- Ties together the two side plates of a ball shooter's swinging hood, near their upper ends.
- The plates' inner faces are 272 mm apart. Each has two 5.1 mm holes, 32 mm apart. Datum: the midpoint of that pair.
- An air cylinder pushes one plate only, so the plates try to slide past each other along the line of the holes: up to 35 N here.
- Two cross bars, 14.7 mm over their corners, run from plate to plate. They lie 39.5 mm below and 40 above the datum along the hole line, and 6 behind it.
- A 241 mm ball flies past in front, midway between the plates. It comes no nearer than 20 mm to the hole line.
- The hood is lifted at every change of range, so weight counts.
- Indoors. One a year.

Sliding between the plates is shear in the plane that joins them, and a flat web is stiff in exactly that direction. I make a channel from 3 mm sheet: a web 272 mm wide and 54 high, with a 26 mm leg riveted inside each plate.

The web's 54 mm fits between the cross bars with about 5 mm to spare at each end. It lies 18 mm behind the rivets, away from the ball.

Seven triangular windows turn the web into a truss, with 10 mm edges and diagonals about 6.5 wide. At 35 N the edges carry 35 x 136/44 = 108 N, under 4 MPa, so the metal removed isn't missed.

The laser cuts outline, windows and holes, and two bends finish the piece. 5052-H32 takes the 3 mm inside radius; 6061-T6 could crack there.

The part in CadQuery (millimetres):

```python
"""Hood back.

The origin is the middle of the web's back face, 18 behind the brief's datum; y runs up along the hole line and z toward the ball.
"""

import cadquery as cq

SHEET = 3
RIVET_HOLE = 5.1
TOWER_IN = 130
TOWER_OUT = TOWER_IN + SHEET
HOOD_IN = TOWER_OUT + 3
HOOD_BACK_H = 54
HOOD_BACK_LEG = 26
HOOD_BACK_HOLES = [(-16, 18), (16, 18)]  # along and up each leg
BEND_R = 3


def channel(half_width, height, length):
    """Sheet bent to a U about the y axis, its outer faces on z = 0 and x = +-half_width."""
    outer, inner = (
        cq.Workplane("XY", origin=(0, 0, inset))
        .box(2 * (half_width - inset), length, height - inset, centered=(True, True, False))
        .edges("|Y and <Z")
        .fillet(BEND_R + SHEET - inset)
        for inset in (0, SHEET)
    )
    return outer.cut(inner)


def hood_back_windows():
    """A row of triangles that leaves a truss."""
    return [
        cq.Workplane("XY")
        .polyline([(x + along, way * up) for along, up in ((-24, -17), (24, -17), (0, 17))])
        .close()
        .extrude(SHEET)
        .edges("|Z")
        .fillet(4)
        for x, way in zip(range(-96, 97, 32), (1, -1) * 4)
    ]


back = channel(HOOD_IN, HOOD_BACK_LEG, HOOD_BACK_H)
for window in hood_back_windows():
    back = back.cut(window)

holes = (
    cq.Workplane("YZ")
    .pushPoints(HOOD_BACK_HOLES)
    .circle(RIVET_HOLE / 2)
    .extrude(HOOD_IN, both=True)
)

result = back.cut(holes)
```
